Dirt thrown up from a machine bed gets into a rail carriage from below. Close the long gap between each leg and the rail's foot, with at most 0.5 N of drag a side.

Measure y from the rail's middle, z from the carriage's underside and x from its mid-length. The rail's foot slopes from y 7.1, z 1.4 down to y 10, z -0.4. A phosphated steel strip above carries the seal: its flat underside is at z 1.3, out to y 15 over a length of 49.9 mm. Beyond that, only a tail from y 9 to 11.4 continues, to x ±34.95. Rubber end seals stand at x ±35.25 and must meet this part without a gap.

Nothing may hang below z 0. Expect grease, coolant mist and 70 °C. We build 200,000 a year.

Nitrile suits the grease and the heat, and it can be vulcanised directly under the steel strip, so no fastener takes up the 1.3 mm of height.

The lip is long and thin to press lightly: 0.7 mm thick, it reaches 2.45 mm inward from its root at y 10.6 to y 8.15. There the rail's foot lifts it by 0.25 mm. The edge is bevelled to a 0.35 mm flat. I estimate 0.25 N of drag a side, to be tested.

A rib up to y 11.4 bonds the seal to strip and tails from end to end. Along the strip a wider sole, out to y 13.6, adds bonding area. At 70.7 mm the blade is 0.2 mm longer than the space between the end seals, so each end is squeezed by 0.1 mm and stays closed. The underside stays at z 0.15.

The part in CadQuery (millimetres):

```python
"""Bottom seal. Bonded to the steel from end to end, on a wide sole along the body. Its ends are squeezed by the end seals."""

import cadquery as cq

LENGTH = 50.5
REBATE_H = 1.8
CAP_T = 10
FIT = 0.1
LIP_TIP = 0.35
END_PLAY = 0.3
STRIP_T = 0.5
TAIL_OUT = 11.4
WIPER_Y, WIPER_BEVEL = 8.15, 0.9  # the lip's edge, which the rail's foot lifts by about 0.25
WIPER_ROOT_Y, WIPER_T, SOLE_Z, BOND_W = 10.6, 0.7, 0.15, 3
KEEP_L = LENGTH - 2 * END_PLAY
STRIP_Z = REBATE_H - STRIP_T


def wiper_blade(length):
    """A rib, and the long lip that reaches in from it and lies on the rail's foot"""
    top = SOLE_Z + WIPER_T
    return (
        cq.Workplane("YZ")
        .polyline([(WIPER_Y, top), (WIPER_Y, top - LIP_TIP), (WIPER_Y + WIPER_BEVEL, SOLE_Z), (TAIL_OUT, SOLE_Z), (TAIL_OUT, STRIP_Z),
                   (WIPER_ROOT_Y, STRIP_Z), (WIPER_ROOT_Y, top)])
        .close()
        .extrude(length / 2, both=True)
    )


sole = (
    cq.Workplane("XY", origin=(0, WIPER_ROOT_Y + BOND_W / 2, SOLE_Z))
    .box(KEEP_L, BOND_W, STRIP_Z - SOLE_Z, centered=(True, True, False))
)

result = wiper_blade(LENGTH + 2 * (CAP_T + FIT)).union(sole)
```
